- Carries the thigh cuff of an exoskeleton's right leg: from the link outside the thigh, round behind it.
- Datum: the link's centre line at cuff-joint height; x to the rear, y toward the other leg.
- Link: rear edge at x = 40.
- Joint: two 1.5 mm metal fork plates, 40 mm high, outer faces at y = ±20. They end at x = 56 and have 8.2 mm holes at x = 48, 10 mm above and below the datum.
- Cuff shell: its back lies at x = 92, centred on y = 117. Two M4 screws enter from the front, 36 and 56 mm below the datum.
- Strap: 38 mm wide and 1.5 mm thick, centred 46 mm below the datum. It runs round shell and arm and must not slip up or down.
- Load: about 50 N in any direction, since hip and knee swing freely.
- 2 a year.

Fifty newtons on a curved reach calls for shape rather than strong material, so I print the arm hollow in PA12.

It is a box beam 40 mm high. It runs back from the link, turns through a 50 mm outer radius and crosses behind the thigh, 16 mm deep. Walls are 3 mm outside the bend and 4.5 mm inside, with three 2 mm webs. Open at the root, it lets loose powder out. Bending in the part behind the thigh is at most 50 N × 97 mm = 4.9 N m, or about 3.6 MPa.

The fork plates lie in 1.5 mm recesses, flush with the sides, and 8 mm pegs locate them for gluing. A paddle 24 mm wide hangs down behind the shell, with two 5 mm holes for melted-in M4 inserts. Across its back a groove 39 mm high and 1.5 mm deep keeps the strap in place.

The part in FreeCAD (millimetres):

```python
"""Right thigh arm. The origin is on the datum, and z points down."""

import math

import FreeCAD as App
import Part
from FreeCAD import Vector

SHEET, SKIN = 1.5, 1
GLUE_LINE = 0.15  # between the link's layers
THIGH_W = 80
THIGH_CORE = 35
FACE_T = SKIN + GLUE_LINE + SHEET
THIGH_T = THIGH_CORE + 2 * FACE_T


def corners(x, y):
    return [(i * x, j * y) for i in (-1, 1) for j in (-1, 1)]


class THIGH_CUFF:  # takes a thigh 170 across
    edge = THIGH_W / 2
    link = THIGH_T - 2 * GLUE_LINE
    high = 40
    centre = 117
    crown = 92
    drop = 46
    strap = 38


FORK_L = 30
FORK_LAP = 14
FORK_PLAY = 0.2
PEG_D = 8
PEG_AT = 22
ARM_SEAT, ARM_BACK, ARM_OUTER_R, ARM_INNER_R, ARM_END, ARM_GAP, PADDLE_LIP = 102, 118, 50, 30, 14, 0.5, 4  # the thigh's printed arm
ARM_WALL, INNER_WALL, ARM_WEB = 3, 4.5, 2  # outside and inside of its bend; the three webs between them
SHELL_SCREW = 10
WEB_T = 1.5
INSERT_D, INSERT_L = 5, 6


def outline(*points):
    """A flat shape through corners (x, y) or (x, y, radius)."""
    places = [Vector(p[0], p[1], 0) for p in points]
    bends = []
    for i, (x, y, *radius) in enumerate(points):
        corner = places[i]
        if radius:
            r = radius[0]
            back = (places[i - 1] - corner).normalize()
            ahead = (places[(i + 1) % len(places)] - corner).normalize()
            half = back.getAngle(ahead) / 2
            start = corner + back * (r / math.tan(half))
            middle = corner + (back + ahead).normalize() * (r / math.sin(half) - r)
            end = corner + ahead * (r / math.tan(half))
            bends.append((start, middle, end))
        else:
            bends.append((corner,))
    edges = []
    for i, bend in enumerate(bends):
        if len(bend) == 3:
            edges.append(Part.Arc(*bend).toShape())
        edges.append(Part.LineSegment(bend[-1], bends[(i + 1) % len(bends)][0]).toShape())
    return Part.Face(Part.Wire(edges))


def extrude_both(face, amount):
    """Extrude a flat shape by the amount both up and down."""
    return face.translated(Vector(0, 0, -amount)).extrude(Vector(0, 0, 2 * amount))


def thigh_beam():
    """A curved box beam with a web in its middle, open at its root, from the forks to the shell. Hip and knee swing freely, so it only guides the link."""
    cuff = THIGH_CUFF
    root, side, end, lap = cuff.edge + ARM_GAP, cuff.link / 2, cuff.centre + ARM_END, cuff.edge - FORK_LAP + FORK_L
    plan = outline((root, -side), (ARM_BACK, -side, ARM_OUTER_R), (ARM_BACK, end, 8), (ARM_SEAT, end, 2), (ARM_SEAT, side, ARM_INNER_R), (root, side))
    arm = extrude_both(plan, cuff.high / 2)
    wall, room, stop = ARM_WALL, side - SHEET - ARM_WALL, cuff.centre - ARM_END
    hollow = outline((root, -room), (ARM_BACK - wall, -room, ARM_OUTER_R - wall), (ARM_BACK - wall, stop), (ARM_SEAT + INNER_WALL, stop),
                     (ARM_SEAT + INNER_WALL, side - INNER_WALL, ARM_INNER_R + INNER_WALL), (root, side - INNER_WALL))
    arm = arm.cut(extrude_both(hollow, cuff.high / 2 - ARM_WEB))
    arm = arm.fuse(extrude_both(hollow, ARM_WEB / 2)).removeSplitter()
    length = lap + FORK_PLAY
    for y in (side, -side):
        arm = arm.cut(Part.makeBox(2 * length, 2 * SHEET, cuff.high, Vector(-length, y - SHEET, -cuff.high / 2)))
    pegs = [Part.makeCylinder(PEG_D / 2, SHEET, Vector(lap - FORK_L + PEG_AT, j * (side - SHEET), k * SHELL_SCREW), Vector(0, j, 0))
            for j, k in corners(1, 1)]
    return arm.multiFuse(pegs).removeSplitter()


def shell_seats(cuff):
    """Where a shell's two screws enter its arm."""
    return [Vector(cuff.crown, cuff.centre, k * SHELL_SCREW - cuff.drop) for k in (-1, 1)]


def make_thigh_arm():
    """The left one. A paddle reaches down behind the shell, and the strap runs in a groove across its back."""
    cuff, reach = THIGH_CUFF, THIGH_CUFF.strap / 2 + 0.5
    top, low, foot = reach - cuff.drop, -reach - cuff.drop, -reach - PADDLE_LIP - cuff.drop
    side = outline((ARM_SEAT, cuff.high / 4), (cuff.crown, -cuff.high / 4, 8), (cuff.crown, foot), (ARM_SEAT + WEB_T, foot, 3), (ARM_SEAT + WEB_T, low), (ARM_SEAT, low), (ARM_SEAT, top),
                   (ARM_SEAT + WEB_T, top), (ARM_BACK - 8, -cuff.high / 2), (ARM_BACK - 8, cuff.high / 4))
    half = ARM_END - 2
    side.Placement = App.Placement(Vector(0, cuff.centre - half, 0), App.Rotation(Vector(1, 0, 0), 90))
    paddle = side.extrude(Vector(0, 2 * half, 0))
    arm = thigh_beam().fuse(paddle).removeSplitter()
    for seat in shell_seats(cuff):
        arm = arm.cut(Part.makeCylinder(INSERT_D / 2, INSERT_L + 1.5, seat, Vector(1, 0, 0)))
    return arm


result = make_thigh_arm().mirror(Vector(0, 0, 0), Vector(0, 0, 1))
Part.show(result)
```
